Beside the radiants of a gas doner grill hangs a tall screen that staff swing with a hook. Folded flat it is out of the way; swung forward it keeps heat at the meat; swung 133 degrees it partly covers the fire. Design the right-hand one.

Datum: the hinge axis, vertical, and the underside of the burner case. The case is 829 mm high. Its floor is 4.8 mm thick, its top 1.5 mm, and both reach past the axis. Shoulder screws of 8 mm enter top and floor from outside, each with a wave washer that needs a 0.7 mm gap. The case's front wall is 18 mm in front of the axis, from 27 to 105 mm to its right. Toward the fire it slants back, and from 10 mm right of the axis it runs on 11 mm behind it. Folded, the screen stays within that 105 mm. A tab for the hook is welded to its front face, level with its lower edge, 51 mm right of the axis.

The ceramic glows at 850 °C. Friction alone must hold the position. 200 a year.

A coating would burn off here, so bare 304 sheet, 1.5 mm, laser cut and folded.

The hinges have to be outside the case while the screen itself is in front of it. A 54 mm wide strip of the screen therefore runs on past top and floor and folds back into an ear at each end. The ears lie 0.7 mm off the case, which presses the wave washers and gives the friction, and have 8.2 mm holes for the shoulders.

The screen is 818 mm tall and stands 1 mm above the floor plate and 4 mm under the top. It lies 23 mm in front of the axis, which leaves 3.5 mm to the front wall when folded, and ends 104 mm to the right. Two bends lead its inner edge back round the hinge, to within 10 mm of the axis, so that edge hardly moves as the wing swings. They also stiffen the long sheet.

The part in build123d (millimetres):

```python
"""Wing right.

x runs to the right, y to the rear, z up. The hinge axis stands at x = 121, y = 352; the underside of the burner case is at z = 263.
"""

from build123d import *

X, Y, Z = Vector(1, 0, 0), Vector(0, 1, 0), Vector(0, 0, 1)
CUT = Mode.SUBTRACT
SHEET = 1.52
T5 = 4.76
CASE_X = 226
FLOOR_Z = 263
CASE_TOP = 1092
CASE_Z = (FLOOR_Z + T5, CASE_TOP - SHEET)
PIVOT = (121, 352)
PIVOT_D = 8
WING_Y = 329
WING_GAP = 0.7


def place(point, way=Z, x_dir=None):
    """A place whose z points along way."""
    way = Vector(way).normalized()
    return Plane(point, x_dir=x_dir or (Y if abs(way.X) > 0.5 else X), z_dir=way).location


def across(axis, at):
    """The sketch plane square to an axis: its two coordinates are the other two, in order."""
    return {"x": Plane((at, 0, 0), Y, X), "y": Plane((0, at, 0), X, -Y), "z": Plane((0, 0, at), X, Z)}[axis]


def outline(plane, corners):
    """A sketch through corners (u, v) or (u, v, radius)."""
    with BuildSketch(plane) as sketch:
        Polygon(*[c[:2] for c in corners], align=None)
        for u, v, r in (c for c in corners if len(c) == 3 and c[2]):
            fillet(sketch.vertices().sort_by_distance((u, v, 0))[0], r)
    return sketch.sketch


def prism(axis, span, corners, mode=Mode.ADD):
    extrude(outline(across(axis, span[0]), corners), span[1] - span[0], dir={"x": X, "y": Y, "z": Z}[axis], mode=mode)


def block(x, y, z, mode=Mode.ADD):
    with Locations((min(x), min(y), min(z))):
        Box(abs(x[1] - x[0]), abs(y[1] - y[0]), abs(z[1] - z[0]), align=Align.MIN, mode=mode)


def rounds(points, way, d, length, mode=Mode.ADD):
    """Cylinders that start at the points and run along way."""
    with Locations(*[place(p, way) for p in points]):
        Cylinder(d / 2, length, align=(Align.CENTER, Align.CENTER, Align.MIN), mode=mode)


def bores(points, way, d, depth):
    rounds(points, way, d, depth, CUT)


def sheet_section(line, t):
    """Corners of a sheet that lies left of the line; inside radius t, or a corner's third number."""
    points = [Vector(*p[:2]) for p in line]
    ways = [(b - a).normalized() for a, b in zip(points, points[1:])]
    near, far = [], []
    for k, point in enumerate(points):
        before, after = ways[max(k - 1, 0)], ways[min(k, len(ways) - 1)]
        other = point + Z.cross(before + after) * (t / (1 + before.dot(after)))
        r, turn = line[k][2] if len(line[k]) == 3 else t, before.cross(after).Z
        radii = (0, 0) if abs(turn) < 1e-9 else (r + t, r) if turn > 0 else (r, r + t)
        near.append((point.X, point.Y, radii[0]))
        far.append((other.X, other.Y, radii[1]))
    return near + far[::-1]


def bent(axis, span, line, t):
    prism(axis, span, sheet_section(line, t))


def flange(a, b, inward, toward, depth, t):
    """A square flange on the edge a to b of a sheet's outer face; inward points into that face."""
    a, b = Vector(a), Vector(b)
    section = outline(Plane(a, inward, inward.cross(toward)), sheet_section([(0, depth), (0, 0), (2 * t + 0.5, 0)], t))
    extrude(section, (b - a).length, dir=(b - a).normalized())


def wing(side):
    low, high = FLOOR_Z - WING_GAP - SHEET, CASE_TOP + WING_GAP + SHEET
    line = [(side * x, y) for x, y in ((113, 357), (123, 334), (141, WING_Y), (CASE_X - 1, WING_Y))][::side]
    bent("z", (CASE_Z[0] + 1, CASE_Z[1] - 4), line, SHEET)
    root = (side * 146, side * 200)
    block(root, (WING_Y, WING_Y + SHEET), (low + 2 * SHEET, high - 2 * SHEET))
    for z, inward in ((low, Z), (high, -Z)):
        flange((root[0], WING_Y, z), (root[1], WING_Y, z), inward, Y, 8, SHEET)
        ear = [(146, WING_Y + 8), (200, WING_Y + 8), (200, WING_Y + 16, 6), (PIVOT[0] + 4, PIVOT[1] + 9, 6), (PIVOT[0] - 9, PIVOT[1] + 9, 7), (PIVOT[0] - 9, PIVOT[1] - 9, 7)]
        prism("z", sorted((z, z + inward.Z * SHEET)), [(side * x, *rest) for x, *rest in ear])
        bores([(side * PIVOT[0], PIVOT[1], z)], inward, PIVOT_D + 0.2, SHEET)


with BuildPart() as part:
    wing(1)

result = part.part
```
